Inside a parallel gripper, one piston must move two jaws apart and together by the same amount. This part carries the piston's force to them.

Distances run forward from its rear end, with the gripper shut:

- Piston: socket 8 mm across at the rear end, clamped by an M3 screw on the axis.
- Guide: 8 mm bore from 5.1 to 10.5 mm, with an O-ring at 7.8 mm.
- Jaws: from 13.9 mm on, each with a slot 4.2 mm wide round the axis and a loose cross pin 3.18 mm in diameter, at 17.7 mm, 4 mm above or below the axis.
- Motion: 3.6 mm forward moves each jaw 2.5 mm outward.
- When open, beyond 24 mm, the space is 8.3 mm above and below the axis.
- Force up to 264 N pulling and 304 N pushing, greased. 300 a year.

A slope that gives 2.5 mm for 3.6 mm is 35 degrees. Two slots at that angle, mirrored about the axis, move both pins alike and hold them in both directions.

Rod and blade are one piece, so no joint between them has to carry the pull. The rod is turned from bar, 7.95 mm across, with a 30 degree tip that spares the seal. The blade is milled 4 mm thick to run in the jaws' 4.2 mm slots. Its flats run back into the rod to clear the jaws.

The slots are 3.23 mm wide, 0.05 over the pins, and run on past them at both ends. At 20 mm the blade keeps about 1.7 mm of metal outside each slot. Its front corners are cut off by 2.8 mm to fit between the fingers when open.

The pins slide under load, so the blade is 16MnCr5, case hardened to 58 HRC. The rod is ground last.

The model, in OpenSCAD:

```openscad
// Wedge. Piston rod and slotted blade in one.
//
// z runs forward along the axis, and y is up; z = 0 lies 5.4 mm behind the rod's rear end.

$fn = 96;
eps = 0.01;

PITCH = 0.5;  // M3 metric coarse thread
POINT = 140;
SEAL_LEAD = 30;  // slope of the tip that leads the rod into its seal
GRIP_STROKE = 3.6;
WEDGE_ANGLE = 35;
JAW_STROKE = GRIP_STROKE * tan(WEDGE_ANGLE);
ROD_D = 7.95;
ROD_TIP_D = 7.2;
ROD_Z = 5.4;
ROD_THREAD = 7.7;
WEDGE_D = 20;
WEDGE_T = 4;
WEDGE_Z = 16.6;
WEDGE_END = 26.5;
WEDGE_CORNER = 2.8;
WEDGE_FLAT_Z = 15.5;  // the blade's flats run back into the rod, to clear the jaws
SLOT_W = 3.23;
SLOT_SHUT = 0.8;  // the slots run on so far past the pins at each end
SLOT_OPEN = 0.3;
PIN_Y = 4;
PIN_Z = 23.1;
SIDES = [-1, 1];

function point_length(d) = d / 2 / tan(POINT / 2);

function tap_drill_depth(depth) = depth + 1.5 * PITCH + 0.1;

// The length of a cone between two diameters.
function ramp(small, large, angle) = (large - small) / 2 / tan(angle);

// Holes start at z = 0 and run up.
module bored(d, depth) {
    translate([0, 0, -eps])
        cylinder(d = d, h = depth + eps);
}

module drilled(d, depth) {
    rotate_extrude()
        polygon([
            [0, -eps],
            [d / 2, -eps],
            [d / 2, depth],
            [0, depth + point_length(d)]
        ]);
}

module tapped(size, depth) {
    bored(size, depth);
    drilled(size - PITCH, tap_drill_depth(depth));
}

// Each starts at its jaw's pin and runs back and outward.
module wedge_slots() {
    run = norm([GRIP_STROKE, JAW_STROKE]) + SLOT_OPEN;
    for (side = SIDES)
        translate([side * PIN_Y, PIN_Z])
            rotate(side * WEDGE_ANGLE)
                hull()
                    for (along = [SLOT_SHUT, -run])
                        translate([0, along])
                            circle(d = SLOT_W);
}

module blank() {
    rotate_extrude()
        polygon([
            [0, ROD_Z],
            [ROD_TIP_D / 2, ROD_Z],
            [ROD_D / 2, ROD_Z + ramp(ROD_TIP_D, ROD_D, SEAL_LEAD)],
            [ROD_D / 2, WEDGE_Z],
            [WEDGE_D / 2, WEDGE_Z],
            [WEDGE_D / 2, WEDGE_END - WEDGE_CORNER],
            [WEDGE_D / 2 - WEDGE_CORNER, WEDGE_END],
            [0, WEDGE_END]
        ]);
}

module wedge() {
    difference() {
        blank();
        for (side = SIDES)
            translate([side * (WEDGE_T + WEDGE_D) / 2, 0, WEDGE_FLAT_Z + WEDGE_END / 2])
                cube([WEDGE_D, WEDGE_D, WEDGE_END], center = true);
        rotate([90, 0, 90])
            linear_extrude(2 * WEDGE_T, center = true)
                wedge_slots();
        translate([0, 0, ROD_Z])
            tapped(3, ROD_THREAD);
    }
}

wedge();
```
